This part closes the open end of a shock absorber's tube, keeps grit off the rod seal, and is what the foam bump stop strikes. Take the tube's end face as zero, outward positive.

The tube is 50.2 mm outside and 46.0 in bore, opening to 46.8 over its last 1.2 mm. Inside, the seal carrier's flat top lies at -6 and is 44 mm across; a 26 mm boss on it reaches -5, and a wiper lip -4. Oil at 12 bar, from the damper's gas charge, holds the carrier out against a wire clip; nothing else keeps it from sliding inward. A 16 mm rod slides through. With the shock extended, the bump stop's 34 mm nose stands 40 mm off, and should be met after 38 to 39 mm of travel. It then presses with up to 3.7 kN. A sleeve of 51.4 mm bore slides over the tube's end at full stroke. Dealers must get the part off without marking the tube. Outdoor use; 1,500 a year.

The bump stop pushes this cap inward, so it only needs a shoulder to sit on and a light grip. I turn it from 6061-T6 bar. A 46.07 mm plug, 5 mm long, presses into the 46.0 mm bore. A 49.6 mm flange, 1.5 mm thick, rests on the tube's end: it stays inside the sleeve's bore and puts the striking face at 38.5 mm of travel. Shear through the flange is 3,700 / (π x 46 x 1.5) = 17 MPa.

The rod hole is 17 mm, so the rod never touches it. Behind it a 28 mm recess, 2.5 mm deep, clears the boss and leaves 1.5 mm over the wiper's lip.

For removal there are two M4 holes right through, 18.5 mm from the axis. Screws in them land on the flat seal carrier 1 mm below and jack the cap out evenly, with no lever against the tube. This must be done while the damper still holds its gas: 12 bar presses the carrier out with 1.2 x π/4 x (46² - 16²) = 1,750 N, against about 1,100 N of grip on the plug (7.7 MPa over 3.3 mm of bore, at a friction of 0.3). With the gas let out, the screws would push the carrier in instead. Once the cap is free, the gas is let out before the clip is touched.

The part in CadQuery (millimetres):

```python
"""End cap. Z points outward; the tube's end face, the brief's zero, is at Z = 189 (TUBE_TOP)."""

import cadquery as cq

BORE = 46
ROD_D = 16
TUBE_BORE = BORE + 0.03  # under 30 um of hard anodising; fine bored in place of honed
PRESS = 0.04
PLAIN_D = 50.2
TUBE_TOP = 189
CAP_TOP = 190.5
CAP_Z, CAP_RECESS_D, CAP_RECESS_Z, JACK_THREAD, JACK_R = 184, 28, 186.5, (4, 0.7), 18.5

d = TUBE_BORE + PRESS

recess = (
    cq.Workplane("XY", origin=(0, 0, CAP_Z))
    .circle(CAP_RECESS_D / 2)
    .extrude(CAP_RECESS_Z - CAP_Z)
    .faces(">Z")
    .edges()
    .fillet(1)
)

plug = (
    cq.Workplane("XY", origin=(0, 0, CAP_Z))
    .circle(d / 2)
    .extrude(TUBE_TOP - CAP_Z)
    .faces("<Z")
    .edges()
    .chamfer(0.5)
)

flange = (
    cq.Workplane("XY", origin=(0, 0, TUBE_TOP))
    .circle((PLAIN_D - 0.6) / 2)
    .extrude(CAP_TOP - TUBE_TOP)
    .faces(">Z")
    .edges()
    .chamfer(0.5)
)

result = (
    plug.union(flange)
    .faces(">Z")
    .workplane(origin=(0, 0, CAP_TOP))
    .hole(ROD_D + 1)
    .faces(">Z")
    .edges(cq.selectors.RadiusNthSelector(0))
    .chamfer(0.3)
    .cut(recess)
    .faces(">Z")
    .workplane(origin=(0, 0, CAP_TOP))
    .pushPoints([(JACK_R, 0), (-JACK_R, 0)])
    .hole(JACK_THREAD[0])  # two screws jack the cap off for service
)
```
